A connecting rod swings a lift's cross shaft through this lever, pushing with up to 6.5 kN on a 20 mm pin that is pressed into the lever; the rod's middle lies 12 mm outside the lever's face. The shaft is a steel tube of 38.1 mm with a flat 15.5 mm above its axis, and, measured from that axis, the pin sits 44.3 mm to one side and 64.2 mm up. The base plate lies 57 mm below the axis, the shaft swings through 45 degrees, and 300 levers are needed a year.

The pin is 78 mm from the shaft, so the lever passes on about 6.5 x 78 = 500 N m. It also twists, because the rod pushes beside it. I therefore cut it from 19.05 mm S235 plate, which also gives the pressed pin a long seat.

The outline is two circles joined by tangents, 33 mm in radius round the shaft and 22 round the pin. Just clear of the tube, 25 mm from the axis, it is 60 wide. There 6,500 x 53/(19.05 x 60²/6) gives 30 MPa in bending, and the twist, 6.5 x 21.5 = 140 N m, adds about 24 in shear. The larger circle clears the base plate by 24 mm.

The shaft's hole is 38.4 mm with a matching flat, so the angle is set before the lever is welded. The pin's hole is reamed to 20 mm after welding, with a lead-in on both faces.

The model, in CadQuery:

```python
"""Lift lever."""

import math
import cadquery as cq

LEAD_IN = 0.5
LEVER_T = 19.05
TUBE_HOLE = 38.4
SHAFT_FLAT = 15.5
FLAT_PLAY = 0.1
RISE = 30
REACH = 72
ROD_ANGLE = 12
CRANK_PIN_D = 20


def polar(radius, angle):
    return radius * math.cos(math.radians(angle)), radius * math.sin(math.radians(angle))


def moved(points, x, y, turn=0.0):
    c, s = polar(1, turn)
    return [(x + c * u - s * v, y + s * u + c * v) for u, v in points]


LEVER_PIN = moved([(-RISE, REACH)], 0, 0, ROD_ANGLE)[0]


def arm(a, radius_a, b, radius_b):
    """Two circles and the web between their tangents."""
    heading = math.degrees(math.atan2(b[1] - a[1], b[0] - a[0]))
    spread = math.degrees(math.acos((radius_a - radius_b) / math.dist(a, b)))
    on = lambda centre, radius, angle: moved([polar(radius, heading + angle)], *centre)[0]
    return (
        cq.Workplane("XY")
        .moveTo(*on(a, radius_a, spread))
        .threePointArc(on(a, radius_a, 180), on(a, radius_a, -spread))
        .lineTo(*on(b, radius_b, -spread))
        .threePointArc(on(b, radius_b, 0), on(b, radius_b, spread))
        .close()
    )


def flatted_hole(diameter):
    flat = SHAFT_FLAT + FLAT_PLAY
    half_chord = math.sqrt((diameter / 2) ** 2 - flat**2)
    return (
        cq.Workplane("XY")
        .moveTo(-half_chord, flat)
        .threePointArc((0, -diameter / 2), (half_chord, flat))
        .close()
    )


part = arm((0, 0), 33, LEVER_PIN, 22).extrude(LEVER_T)
part = part.cut(flatted_hole(TUBE_HOLE).extrude(LEVER_T))

# Close-fitting through hole with a lead-in on both faces.
part = part.cut(cq.Workplane("XY").moveTo(*LEVER_PIN).circle(CRANK_PIN_D / 2).extrude(LEVER_T))
part = part.edges(cq.selectors.RadiusNthSelector(0)).chamfer(LEAD_IN)

result = part
```
